- Shaft of a robot's strongest servo motor: 73 N m steady, 125 N m at peak, up to 4,300 rpm. 200 a year.
- Datum: the motor's mounting face; z to the rear, output at negative z.
- Output gear: bore 35 mm, from z = -111 to -8, key 10 x 8 x 80. An M10 end screw clamps it.
- Shaft seal for 40 mm, z = -6 to 1.
- Front bearing 40 x 80 x 18, from z = 7. Rear bearing 25 x 52 x 15, from z = 254.
- Magnet rotor: bore 48 mm, z = 40 to 208, no key.
- Brake hub: bore 30 mm, z = 218 to 254, up to 100 N m, no key.
- Encoder: bore 10 mm, z = 276 to 295.

Everything has to slide on from one end or the other, so the diameters rise from both ends to a 54 mm collar at z = 32 to 40. From the front they are 35, 40 and 48 mm; from the rear 10, 25, 30, 36 and 48. Gear, bearings, rotor and brake hub each stop against a step.

The rotor seat has 0.06 mm of interference and the brake's 0.04, which replaces keys there. Only the output has a keyway, 5 mm deep. Taken as a 30 mm core, the shaft sees 24 MPa of shear at 125 N m, so plain C45 is enough.

The output end stops at z = -110, 1 mm inside the gear, so the end screw clamps the gear against the 40 mm shoulder. The shaft is turned against the tailstock from both ends, keyed, then ground between centres, so that seats, seal face and rotor share one axis.

The model, in build123d:

```python
"""Long motor shaft."""

import math
from collections import namedtuple
from types import SimpleNamespace as Sizes
from build123d import *

LEAD, PLAY = 1, 0.04  # lead-in of a seat; off a pilot
TIGHT = 0.04
SNUG = 0.01
PITCH = {3: 0.5, 4: 0.7, 5: 0.8, 6: 1, 8: 1.25, 10: 1.5, 12: 1.75, 16: 2}
TAP_DRILL = {3: 2.5, 4: 3.3, 5: 4.2, 6: 5, 8: 6.8, 10: 8.5, 12: 10.2, 16: 14}
BEARINGS = {"6203": (17, 40, 12), "6205": (25, 52, 15), "6206": (30, 62, 16), "6208": (40, 80, 18),
            "61824": (120, 150, 16), "C4024": (120, 180, 60), "32018": (90, 140, 32), "5012": (60, 95, 46), "5016": (80, 125, 60)}
Key = namedtuple("Key", "width height length sunk")  # DIN 6885 A
LARGE = Sizes(name="Large", side=180, flange=18, pilot=114.3, pcd=200, m=12, mount=35, shaft=35, out=110, key=Key(10, 8, 80, 5), end_m=10, washer=(45, 5),
              front="6208", rear="6205", seal=(40, 55, 7), bore=160, flat=88, notch=(50, 82, 56, 70), grooves=(12, 30), tie=(77, 43), tie_m=6, tie_length=240,
              joint=205, length=250, room=140, stack=(50, 166), winding=18, rotor=96, core=48, hub=30, brake=(124, 37, 108))
LONG = Sizes(**vars(LARGE) | {"name": "Long", "joint": 230, "length": 275, "stack": (40, 208), "winding": 12, "rotor": 122, "tie_length": 265})  # motor 3: the large frame with a longer stack, a wider rotor and short tooth-wound coils
SHAFT_SHOULDER = 8
BACK_WALL = 6
FRONT_BEARING_AT = 7
ENCODER = Sizes(d=48, ears=68, pcd=58, height=24, foot=3, shaft=10)
X, Y, Z = Vector(1, 0, 0), Vector(0, 1, 0), Vector(0, 0, 1)
CUT = Mode.SUBTRACT
Boss = namedtuple("Boss", "name planes d depth around")
Flat = namedtuple("Flat", "name planes length width depth core", defaults=(0,))
Holes = namedtuple("Holes", "name planes d depth tap thread pitch reamed", defaults=(0, 0, 0, False))
FLAT_CORNER, DRILL_POINT = 10, math.tan(math.radians(31))


def on(at, axis, across=None):
    """The plane through a point, square to an axis."""
    return Plane(at, x_dir=across or (Y if abs(Vector(axis).X) > 0.99 else X), z_dir=axis)


def oblong(u0, u1, v0, v1, radius=0):
    return [(u0, v0, radius), (u1, v0, radius), (u1, v1, radius), (u0, v1, radius)]


def centred(length, width, radius=0):
    return oblong(-length / 2, length / 2, -width / 2, width / 2, radius)


def outline(points, plane=Plane.XY):
    """A sketch through corners (u, v) or (u, v, radius); a negative radius is a chamfer with legs of that length."""
    spots_, bends = [Vector(*p[:2]) for p in points], []
    for k, (here, point) in enumerate(zip(spots_, points)):
        back, ahead = (spots_[k - 1] - here).normalized(), (spots_[(k + 1) % len(points)] - here).normalized()
        radius, half = point[2] if len(point) > 2 else 0, math.radians(back.get_angle(ahead)) / 2
        leg = radius / math.tan(half) if radius > 0 else -radius
        crown = [here + (back + ahead).normalized() * (radius / math.sin(half) - radius)] if radius > 0 else []
        bends.append((here + back * leg, *crown, here + ahead * leg) if radius else (here,))
    edges = []
    for bend, following in zip(bends, bends[1:] + bends[:1]):
        edges += [(Edge.make_three_point_arc if len(bend) == 3 else Edge.make_line)(*bend)] if len(bend) > 1 else []
        edges += [Edge.make_line(bend[-1], following[0])] if (bend[-1] - following[0]).length > 1e-6 else []
    return Face(Wire(edges)).moved(plane.location)


def eased(solid, edges, radius):
    """Rounds edges, or chamfers them if the radius is negative."""
    return solid.fillet(radius, edges) if radius > 0 else solid.chamfer(-radius, None, edges)


def slab(sketch, plane, start, end, edge=0, mode=Mode.ADD):
    """Extrudes corners, or a flat sketch, between two heights over a plane; edge eases both rims."""
    face = outline(sketch) if isinstance(sketch, list) else sketch
    solid = extrude(face, end - start, dir=Z, mode=Mode.PRIVATE).solid()
    if edge:
        solid = eased(solid, [e for e in solid.edges() if e.bounding_box().size.Z < 1e-3], edge)
    add(solid.moved(plane.offset(start).location), mode=mode)


def spun(profile, plane=Plane.XY, mode=Mode.ADD):
    """Revolves corners (radius, height) about a plane's normal."""
    add(revolve(outline(profile, Plane.XZ), Axis.Z, mode=Mode.PRIVATE).moved(plane.location), mode=mode)


def steps(outer, inner=(), edge=0.5, fits=None):
    """The half section of a turned piece from rows (diameter, from, to), with every free edge chamfered, or only those of the diameters that fit."""
    points = [p for d, a, b in outer for p in ((d / 2, a), (d / 2, b))]
    points += [p for d, a, b in (inner or [(0, outer[0][1], outer[-1][2])])[::-1] for p in ((d / 2, b), (d / 2, a))]
    profile = []
    for before, here, after in zip(points[-1:] + points, points, points[1:] + points[:1]):
        into, out = Vector(*here) - Vector(*before), Vector(*after) - Vector(*here)
        if here[0] and (fits is None or 2 * here[0] in fits) and into.cross(out).Z > 0 and min(into.length, out.length) > 2 * edge:
            profile += [tuple(Vector(*here) + way.normalized() * edge)[:2] for way in (-into, out)]
        else:
            profile.append(here)
    return profile


def tapped(name, planes, m, thread=None):
    thread = thread or 2 * m
    return Holes(name, planes, TAP_DRILL[m], thread + 2.5 * PITCH[m], m, thread, PITCH[m])


def machine(features):
    """Cuts seats, flats and holes."""
    tools = []
    for f in features:
        if isinstance(f, Flat):
            tool = Solid.extrude(outline(centred(f.length, f.width, FLAT_CORNER)), Z * f.depth)
        else:
            r = f.d / 2
            if isinstance(f, Holes):
                wall = [(f.tap / 2, 0), (f.tap / 2, -f.thread), (r, -f.thread)] if f.tap else [(r, 0)]
                profile = [(0, 0), *wall, (r, -f.depth), (0, -f.depth - r * DRILL_POINT)]
            elif isinstance(f, Boss):
                profile = [(r, 0), (f.around / 2, 0), (f.around / 2, f.depth), (r - LEAD, f.depth), (r, f.depth - LEAD)]
            elif f.mouth:
                profile = [(0, 0), (r, 0), (r, f.mouth - LEAD), (r + LEAD, f.mouth), (0, f.mouth)]
            else:
                profile = [(0, 0), (r, 0), (r, f.depth), (0, f.depth)]
            tool = Solid.revolve(outline(profile, Plane.XZ), 360, Axis.Z)
        tools += [tool.moved(plane.location) for plane in f.planes]
    if tools:
        add(tools, mode=CUT, clean=False)


def brake_floor(motor):
    return motor.length - BACK_WALL - BEARINGS[motor.rear][2]


def motor_shaft_profile(motor):
    (front, _, wide), (rear, _, narrow), (start, end), floor = BEARINGS[motor.front], BEARINGS[motor.rear], motor.stack, brake_floor(motor)
    hub = floor + 1 - motor.brake[1]
    return steps([(motor.shaft - SNUG, -motor.out, -SHAFT_SHOULDER), (front + SNUG, -SHAFT_SHOULDER, FRONT_BEARING_AT + wide), (motor.core, FRONT_BEARING_AT + wide, start - 8), (motor.core + 6, start - 8, start),
                  (motor.core + 1.5 * TIGHT, start, end), (motor.hub + 6, end, hub), (motor.hub + TIGHT, hub, floor), (rear + SNUG, floor, floor + narrow), (ENCODER.shaft - PLAY, floor + narrow, motor.length + ENCODER.height - 5)])


def shaft_key(motor):
    return on((motor.shaft / 2 - motor.key.sunk, 0, -(motor.out + SHAFT_SHOULDER) / 2), X, Z)


def shaft_end(motor):
    return tapped("End thread", [on(-Z * motor.out, -Z)], motor.end_m)


def keyseat(key, plane):
    slab(centred(key.length, key.width - SNUG, (key.width - SNUG) / 2), plane, 0, key.height, mode=CUT)


motor = LONG

with BuildPart() as part:
    spun(motor_shaft_profile(motor))
    keyseat(motor.key, shaft_key(motor))
    machine([shaft_end(motor)])

result = part.part
```
